The brush roller of a robot vacuum cleaner is driven at one end; this part gives it a bearing journal at the other.

Count from the end face of the roller's core, outward. The core is an extruded tube, 22 mm across, with a hexagonal bore 8 mm across flats. Six blades slide endwise in its slots; their feet reach out to radius 9.0 mm at the corners and must not creep out. An acetal bearing cap with a 6.2 mm bore sits from 1.8 to 7.0 mm. It must stay on the roller when an owner lifts it out, held by a 7 mm washer and a 2.9 x 9.5 mm screw. The guard's inner face is 10.5 mm from the axis.

The roller turns at 1,320 rpm among hair and dust. A jam puts about 5 N on this end. 100,000 a year.

Four jobs meet in one small turning piece: plug, blade stop, journal and screw boss. PA6 is tough enough for the press fit and the screw, and it runs well against acetal, so one moulding does them all.

A hexagon 8.1 mm across flats is pressed 8 mm into the core's 8 mm bore. It is cored out, which keeps the wall even and lets it give a little. A flange 19 mm across and 1.5 mm thick covers the blades' feet and passes the guard with 1 mm to spare.

The journal is 6 mm thick and ends at 7.2 mm, 0.2 mm beyond the cap. The washer therefore tightens against the journal and leaves the cap free to turn. At 5 N the bearing sees 5 / (6 x 5.2) = 0.16 MPa at 0.41 m/s, mild enough to run dry. The screw's pilot hole is 9.2 mm deep and opens into the core.

CAD program (build123d, mm):

```python
"""Roller stub. z runs outward along the roller's axis from the middle of the core, whose end face is at z = 77.5."""

import math
from build123d import *

DRAFT = 1.0
DEEP_DRAFT = 0.6
PILOT = 2.3
CORE_L = 155
CORE_AF = 8
STUB_D = 6
ROLLER_FLANGE_D = 19  # it covers the blades' feet and passes under the guard


def discs(d, *points):
    with BuildSketch() as s:
        with Locations(*[p[:2] for p in points or [(0, 0)]]):
            Circle(d / 2)
    return s.sketch


def hexagon(across_flats):
    with BuildSketch() as s:
        RegularPolygon(across_flats / 2, 6, major_radius=False)
    return s.sketch


def outline(points, r=0):
    """A polygon; a third number on a point is the radius of that corner, r that of the others."""
    turning = sum(a[0] * b[1] - b[0] * a[1] for a, b in zip(points, [*points[1:], points[0]]))
    with BuildSketch() as s:
        Polygon(*[p[:2] for p in (points if turning > 0 else points[::-1])], align=None)
        for p in points:
            if radius := p[2] if len(p) > 2 else r:
                fillet(s.vertices().sort_by_distance((p[0], p[1], 0))[0], radius)
    return s.sketch


SIDE = Plane.XZ  # sketches in x and z; its heights run along -y


def pad(sketch, z0, z1, draft=DRAFT, on=Plane.XY, mode=Mode.ADD):
    """Extrudes a sketch, or a list of them, from z0 to z1; with draft it narrows on the way."""
    way = on.z_dir * math.copysign(1, z1 - z0)
    start = on.offset(z0)
    solids = []
    for face in [f for s in (sketch if isinstance(sketch, list) else [sketch]) for f in s.faces()]:
        prism = extrude(face.moved(start.location), abs(z1 - z0), dir=way, mode=Mode.PRIVATE).solid()
        if draft:
            sides = [f for f in prism.faces() if abs(f.normal_at().dot(way)) < 0.5]
            prism = prism.draft(sides, Plane(start.origin, z_dir=way), draft)
        solids.append(prism)
    add(solids[0].fuse(*solids[1:]) if isinstance(sketch, list) else solids, mode=mode)


def pocket(sketch, z0, z1, draft=DRAFT, on=Plane.XY):
    """Sinks a sketch from its mouth at z0 to z1."""
    pad(sketch, z0, z1, draft, on, Mode.SUBTRACT)


def turn(profile, *points, mode=Mode.ADD):
    """Revolves a profile of (radius, height) about an upright axis through each point."""
    section = outline(profile).faces()[0].moved(SIDE.location)
    solid = revolve(section, Axis.Z, mode=Mode.PRIVATE).solid()
    add([solid.moved(Pos(*p[:2])) for p in points or [(0, 0)]], mode=mode)


def pilots(points, z0, z1, d, draft=0):
    lead, lean = math.copysign(0.3, z1 - z0), abs(z1 - z0) / 2 * math.tan(math.radians(draft))
    turn([(0, z0), (d / 2 + 0.3, z0), (d / 2 + lean, z0 + lead), (d / 2 - lean, z1), (0, z1)], *points, mode=Mode.SUBTRACT)


CAP_REACH = CORE_L / 2 + 1.8
CAP_L = 5.2


def roller_end():
    """The flange that both ends have, with the hexagon that is pressed into the core."""
    end = CORE_L / 2
    pad(discs(ROLLER_FLANGE_D), end, end + 1.5, 0)
    pad(hexagon(CORE_AF + 0.1).rotate(Axis.Z, 30), end, end - 8, 0.5)
    pocket(discs(4.6), end - 8, end - 2, DEEP_DRAFT)


STUB_END = CAP_REACH + CAP_L + 0.2

with BuildPart() as p:
    roller_end()
    pad(discs(STUB_D), CORE_L / 2 + 1.5, STUB_END, DEEP_DRAFT)
    pilots([(0, 0)], STUB_END, CORE_L / 2 - 2, PILOT)

result = p.part
```
